Inside a robot's wrist, a mitre gear turns the drive through a right angle and a toothed belt takes it on. One shaft joins gear and pulley. Distances run along it from the point where the axes of the two gears cross.

- Mitre gear: 20 mm bore with a 6 mm keyway, its back face at 58 mm. It slides on from the inner end.
- Two 6004 bearings (20 bore, 12 wide), at 62 to 74 mm and 120 to 132 mm, with a 20 mm lip seal directly behind the first.
- Belt pulley: 20 mm bore with a 6 mm keyway, from 132 to 163 mm.
- Torque up to 31 N m, reversing, at up to 1,900 rpm. The gear's teeth push sideways with about 0.8 kN at 39 mm. The tensioned belt pulls sideways with up to about 1.5 kN at 148 mm.
- Runs in grease at the gear, dry at the belt.
- Quantity: 300 a year.

Gear and bearing each need a shoulder, 4 mm apart. A 26 mm collar from 58 to 62 mm gives both, and fixes the gear's distance from the crossing point. In a plain corner at its foot, a grinding wheel leaves a radius, which can keep gear and bearing off their shoulders. The shaft therefore has an undercut on each side of the collar, 2 mm wide and 0.3 mm deep, with corners of 0.2 mm radius. The bearing keeps 10 mm of its 12 mm seat.

Everything else is one diameter, 20.01 mm, ground for bearings, seal and hubs alike. The seal's lip needs a track of at least 45 HRC, and this steel has about 30 HRC when quenched and tempered. Left at that, the lip would wear a groove and grease would reach the belt. The shaft is therefore induction-hardened from 72 to 83 mm, to at least 50 HRC and 1 mm deep, before it is ground. The shaft runs from 39 to 163 mm, so it is 124 mm long.

It is turned from 42CrMo4, as torque and bending reverse all day. The torque gives 16 × 31,000 / (π × 20³) = 20 MPa. The gear overhangs the first bearing's middle by 29 mm, which adds 800 × 29 / 785 = 30 MPa of bending. The belt bends the other end more. At the pulley's pitch radius the torque takes 31,000 / 31.8 = 975 N, and with its tension the belt pulls about half as much again, 22 mm beyond the second bearing's middle: 1,500 × 22 / 785 = 42 MPa. The undercut beside the first bearing leaves 19.4 mm, and the gear bends it with 800 × 25 / 717 = 28 MPa. Even doubled at a keyway or tripled in an undercut's corner, all this is low for this steel.

Each hub has a milled keyway with round ends, 3.5 mm deep: 14 mm long under the gear, where room is short, and 22 mm under the pulley. Neither reaches a bearing's seat.

CAD program (build123d, mm):

```python
"""Short cross shaft."""

import math
from typing import NamedTuple
from build123d import *

STOCK = 4  # machining stock on castings
FIRM = 0.01  # on a ground shaft, k5, under a bearing or a hub
PITCH = {3: 0.5, 4: 0.7, 5: 0.8, 6: 1, 8: 1.25, 10: 1.5, 12: 1.75, 16: 2, 20: 2.5, 24: 3}  # ISO 261
KEYS = {20: (6, 6, 3.5, 2.8), 32: (10, 8, 5, 3.3), 45: (14, 6, 4, 2.1), 65: (18, 7, 4.8, 2.3)}  # DIN 6885-1, and -3 on the hollow shafts: width, height, depth in the shaft and in the hub
POINT = math.tan(math.radians(31))  # a 118 degree drill point, per mm of radius


def shifted(plane, x, y):
    return Plane(plane.from_local_coords((x, y)), plane.x_dir, plane.z_dir)


class Seat(NamedTuple):
    """A round machined face, recess or bore, from its floor up to depth. core: the hole that is there before; lead: the chamfer of a fit."""
    floor: Plane
    d: float
    depth: float = STOCK + 1
    core: float = 0
    lead: float = 0

    def solids(self):
        r, lead, inner = self.d / 2, self.lead, max(self.core / 2 - 3, 0)
        return [turned([(inner, 0), (r, 0), (r, self.depth - lead), *([(r + lead, self.depth)] if lead else []), (inner, self.depth)], self.floor)]


class Pocket(NamedTuple):
    """A milled keyway or window with round corners; without a radius, a pad that is faced all over."""
    floor: Plane
    length: float
    width: float
    depth: float = STOCK + 1
    radius: float = 0

    def solids(self):
        with BuildSketch(self.floor) as outline:
            if self.radius == self.width / 2:
                SlotOverall(self.length, self.width)
            elif self.radius:
                RectangleRounded(self.length, self.width, self.radius)
            else:
                Rectangle(self.length, self.width)
        return [Solid.extrude(outline.sketch.face(), self.floor.z_dir * self.depth)]


class Holes(NamedTuple):
    """Holes that are drilled, tapped, reamed or spot-faced to depth. sunk: diameter and depth of a counterbore; lead: of a countersink; fine: the pitch of a fine thread."""
    mouth: Plane
    spots: list
    d: float
    depth: float
    kind: str = "drill"
    sunk: tuple = ()
    lead: float = 0
    fine: float = 0

    def pitch(self):
        return self.fine or PITCH[self.d]

    def drill(self):
        """Diameter and depth of the drill that goes first."""
        if self.kind == "tap":
            return round(self.d - self.pitch(), 2), self.depth + 2 * self.pitch()
        return {"drill": (self.d, self.depth), "spot": (self.d, self.depth), "ream": (self.d - 0.3, self.depth)}[self.kind]

    def solids(self):
        (first, deep), r = self.drill(), self.d / 2
        mouth = [(self.sunk[0] / 2, 0), (self.sunk[0] / 2, -self.sunk[1]), (r, -self.sunk[1])] if self.sunk else [(r + self.lead, 0), *[(r, -self.lead)] * bool(self.lead)]
        below = [(first / 2, -self.depth), (first / 2, -deep)] if deep > self.depth else [(first / 2, -deep)] * (first < self.d)
        hole = turned([(0, 0), *mouth, (r, -self.depth), *below, (0, -deep - POINT * first / 2 * (self.kind != "spot"))])
        return [hole.moved(shifted(self.mouth, *spot).location) for spot in self.spots]

    def threads(self):
        ends = lambda spot, z: list(self.mouth.from_local_coords((*spot, z)))
        return [{"male": False, "d": self.d, "pitch": self.pitch(), "from": ends(s, 0), "to": ends(s, -self.depth)} for s in self.spots]


class Lathed(NamedTuple):
    """A turned shape along the z of a plane, from start. outside, inside: steps as (diameter, up to), or cones as (from diameter, to diameter, up to)."""
    at: Plane
    start: float
    outside: list
    inside: list = ()
    edge: float = 0.5

    def path(self, steps, side):
        """The outline as (r, z), with its outer corners chamfered; side is 1 outside and -1 inside."""
        points, z = [], self.start
        for *ds, to in steps:
            points += [p for p in ((ds[0] / 2, z), (ds[-1] / 2, to)) if p not in points]
            z = to
        points = [Vector(points[0][0] - side * 9, self.start), *map(Vector, points), Vector(points[-1][0] - side * 9, z)]
        out = []
        for a, b, c in zip(points, points[1:], points[2:]):
            u, v = b - a, c - b
            size = min(self.edge, 0.4 * u.length, 0.4 * v.length)
            square = side * u.normalized().cross(v.normalized()).Z > 0.98 and b.X > 0
            out += [b - u.normalized() * size, b + v.normalized() * size] if square else [b]
        return [(round(p.X, 3), round(p.Y, 3)) for p in out]

    def solid(self):
        outside = self.path(self.outside, 1)
        return turned(outside + (self.path(self.inside, -1)[::-1] if self.inside else [(0, outside[-1][1]), (0, self.start)]), self.at)


KEY_PIECES = {"Short key": (20, 14), "Long key": (20, 22), "Middle shaft key": (45, 22), "Outer shaft key": (65, 25)}  # shaft, length
PULLEY_W = 30
WRIST_BELT_Y = 133
CARTRIDGE_IN = 62
LARGE_BACK = 58
SMALL_BACK = 40


def turned(points, at=Plane.XY, radius=0, only=None):
    """A solid of revolution about the z of a plane, from its (r, z) outline, with its corners rounded: all, or only these."""
    with BuildPart() as piece:
        with BuildSketch(Plane(at.origin, seam := at.x_dir * -0.6 + at.y_dir * 0.8, seam.cross(at.z_dir))):
            Polygon(*points, align=None)
            if radius:
                fillet([v for v in vertices() if v.X > 1 and (only is None or any(math.dist((v.X, v.Y), p) < 0.01 for p in only))], radius)
        revolve(axis=Axis(at.origin, at.z_dir))
    return piece.part.solid()


def machined(blank, *features):
    """The blank less its machined features."""
    with BuildPart() as piece:
        add(blank)
        for kinds in (Seat, Pocket, Holes):
            if cuts := [solid for feature in features if isinstance(feature, kinds) for solid in feature.solids()]:
                add(cuts, mode=Mode.SUBTRACT)
    return piece.part


def shaft_keyway(at, key, z):
    """A keyway on the +x side of a shaft along the plane's z."""
    d, length = KEY_PIECES[key]
    width, _, depth, _ = KEYS[d]
    return Pocket(Plane(at.from_local_coords((d / 2 - depth, 0, z)), at.z_dir, at.x_dir), length, width, depth + 1, width / 2)


CROSS_SHAFTS = {size: Lathed(Plane.XY, back - 19, [(20 + FIRM, back), (26, CARTRIDGE_IN), (20 + FIRM, WRIST_BELT_Y + PULLEY_W)]) for size, back in (("large", LARGE_BACK), ("small", SMALL_BACK))}
CROSS_KEYS = {size: [shaft_keyway(Plane.XY, "Short key", shaft.start + 9), shaft_keyway(Plane.XY, "Long key", WRIST_BELT_Y + PULLEY_W / 2)] for size, shaft in CROSS_SHAFTS.items()}

UNDERCUT = (2, 0.3, 0.2)  # width, depth and corner radius; the grinding wheel runs out there, so that gear and bearing sit flat on the collar


def undercut(start):
    """The ring that is cut from a ground seat beside the collar; it reaches past the collar's outside."""
    width, depth, corner = UNDERCUT
    root = (20 + FIRM) / 2 - depth
    return turned([(root, start), (14, start), (14, start + width), (root, start + width)], radius=corner)


with BuildPart() as blank:
    add(CROSS_SHAFTS['large'].solid())
    add([undercut(LARGE_BACK - UNDERCUT[0]), undercut(CARTRIDGE_IN)], mode=Mode.SUBTRACT)

# Induction-hardened from z = 72 to 83 before grinding, to at least 50 HRC, for the seal's lip
result = machined(blank.part, *CROSS_KEYS['large'])
```
